A small worm gear motor rocks an arm through a link, and this piece turns its rotation into a stroke. Depths are measured down from the gear motor's mounting face.

The output shaft is 6 in diameter and ends at 14, with a flat over its last 11, 5.5 across. A bracket fills the first 4. A plain bush, 20 bore and 10 long, stands fixed from 12 to 22 on the shaft's axis; it must keep the link's pull from bending the shaft. The link's pin has a knurled shank 5 × 5 to press in, a collar that seats at 22, and an axis 4.2 from the shaft's. The link itself runs at 23 to 29.

It turns at up to 9 rpm. If the arm blocks in mid stroke, the motor's 2 N m puts 476 N on the pin. Dry, under a cover. Two per machine, 240 a year.

I make the whole crank a round journal, so the bush can hold it directly under the motor. It is 19.96 in diameter and 17 long, turned from free-cutting steel and ground to run in the 20 bush. The link pulls 9 below the bush's middle, so the bush carries 476 × 26 / 17 = 728 N, or 3.6 MPa.

The pin's hole, 5 in diameter and 4.2 off centre, leaves 3.3 of wall to the outside, so the throw needs no separate web. From the top a 6 mm bore, 9.5 deep, takes the 9 mm of shaft that reaches into the crank. An M4 set screw bears on the flat. It sits 4 below the top, above the bush, where a key can reach it, and on the side away from the pin. The top stays 1 mm clear of the bracket. Bore and pin hole come from opposite ends and do not meet.

CAD program (build123d, mm):

```python
"""Crank, as it hangs in the machine: the gear motor's mounting face is at z = 180, and depths from it run down, towards -z."""

from build123d import *

BARREL_LOW = 180
BRACKET_T = 4
CRANK_R = 4.2
CRANK_BUSH, CRANK_PLAY, CRANK_BORE_LOW, CRANK_GRUB_Z = (20, 23, 10), 0.04, 165.5, 171  # ISO 3547
CRANK_D = CRANK_BUSH[0] - CRANK_PLAY
ROCKER_LOW = 158
PIN_SHANK = (5, 5)
SWEEP_SHAFT = 6  # output shaft's diameter
UP = (Align.CENTER, Align.CENTER, Align.MIN)
DOWN = (Align.CENTER, Align.CENTER, Align.MAX)
CUT = Mode.SUBTRACT

top = BARREL_LOW - BRACKET_T - 1
with BuildPart() as crank:
    with Locations((0, 0, top)):
        Cylinder(CRANK_D / 2, top - ROCKER_LOW, align=DOWN)
        chamfer(crank.edges().filter_by(GeomType.CIRCLE), 0.5)
        Cylinder(SWEEP_SHAFT / 2, top - CRANK_BORE_LOW, align=DOWN, mode=CUT)
    with Locations((CRANK_R, 0, ROCKER_LOW)):
        Cylinder(PIN_SHANK[0] / 2, PIN_SHANK[1] + 0.5, align=UP, mode=CUT)
        with Locations((0, 0, PIN_SHANK[1] + 0.5)):
            Cone(PIN_SHANK[0] / 2, 0, 0.3 * PIN_SHANK[0], align=UP, mode=CUT)
    with Locations(Pos(0, 0, CRANK_GRUB_Z) * Rot(0, -90, 0)):
        Cylinder(4 / 2, CRANK_D, align=UP, mode=CUT)

result = crank.part
```
